Under a strapped quadcopter battery, this part stops the pack from sliding on a smooth deck. With x right and y forward from the frame's centre, the pack presses with up to 25 N, centred at y -40. The deck has pairs of openings from y -8 to -26, -30 to -45 and -45 to -67, on either side of a centre rib that is 5 mm wide at its narrowest, and its tail narrows to 11.6 mm either side of centre at y -78.6. Two screw heads, 6 mm across, stand 0.2 mm above the deck at (±11.2, -29). The part should not hang over the openings, where its edge would peel. It works in dust and damp, and 400 are needed a year.

Grip and a little cushioning are all that is asked, so the pad is 1 mm silicone with an adhesive back, cut flat from sheet. At 1 mm it stands well above the 0.2 mm screw heads, and the pack rests on rubber and not on steel.

The outline follows the deck's solid parts. A spine about 4 mm wide runs down the 5 mm rib and ties everything into one piece, so it is stuck on in one go. Round the rear pair of openings the pad stands back 0.6 mm or more, so that a small error in placing leaves no loose edge.

Circles of 4.6 mm radius clear the two screw heads by 1.6 mm, which keeps the screws reachable with the pad in place. The tail edge ends at y -77.7, just inside the deck.

The model, in CadQuery:

```python
"""Battery pad."""

import cadquery as cq

PAD_T = 1


def both_sides(*points):
    return [(side * x, y) for x, y in points for side in (1, -1)]


MIDDLE_POST = (11.2, -29)
PAD = [
    (0, -11, 1.5), (9, -4.8, 6), (15.5, -3.4, 0.5), (15.5, -26.2, 0.3), (11.9, -26.2, 0), (11.9, -6.8, 1.5), (2.1, -12.9, 2),
    (2.1, -24.3, 2), (7.5, -27.8, 0), (7.5, -29.6, 0), (2, -29.4, 1.5), (2, -40.2, 2), (9.6, -45.7, 1.5), (13, -32.5, 0),
    (14.6, -31.2, 0), (18.6, -35.3, 0.5), (14.1, -40.6, 8), (10.9, -77.7, 0.5), (6, -77.7, 0.5), (6, -70.6, 1), (0, -69.8, 15)]
PAD_RELIEF_R = 4.6  # round the middle deck screws
PAD_WINDOW = [(1.9, -44.2, 1.5), (9.7, -49.2, 2), (7.9, -67.7, 1.5), (1.9, -67.7, 1.5)]


def outline(corners):
    """A flat plate from its corners, each rounded by its own radius."""
    plate = cq.Workplane("XY").polyline([(x, y) for x, y, _ in corners]).close().extrude(PAD_T)
    for radius in sorted({radius for _, _, radius in corners if radius > 0}):
        uprights = plate.edges("|Z")
        edges = [
            uprights.edges(cq.selectors.NearestToPointSelector((x, y, PAD_T / 2))).val()
            for x, y, r in corners if r == radius]
        plate = plate.newObject(edges).fillet(radius)
    return plate


def mirrored(corners):
    return [(-x, y, radius) for x, y, radius in reversed(corners) if x]


def symmetric(half):
    return outline(half + mirrored(half))


reliefs = cq.Workplane("XY").pushPoints(both_sides(MIDDLE_POST)).circle(PAD_RELIEF_R).extrude(PAD_T)

pad = (
    symmetric(PAD)
    .cut(outline(PAD_WINDOW))
    .cut(outline(mirrored(PAD_WINDOW)))
    .cut(reliefs)
)

result = pad
```
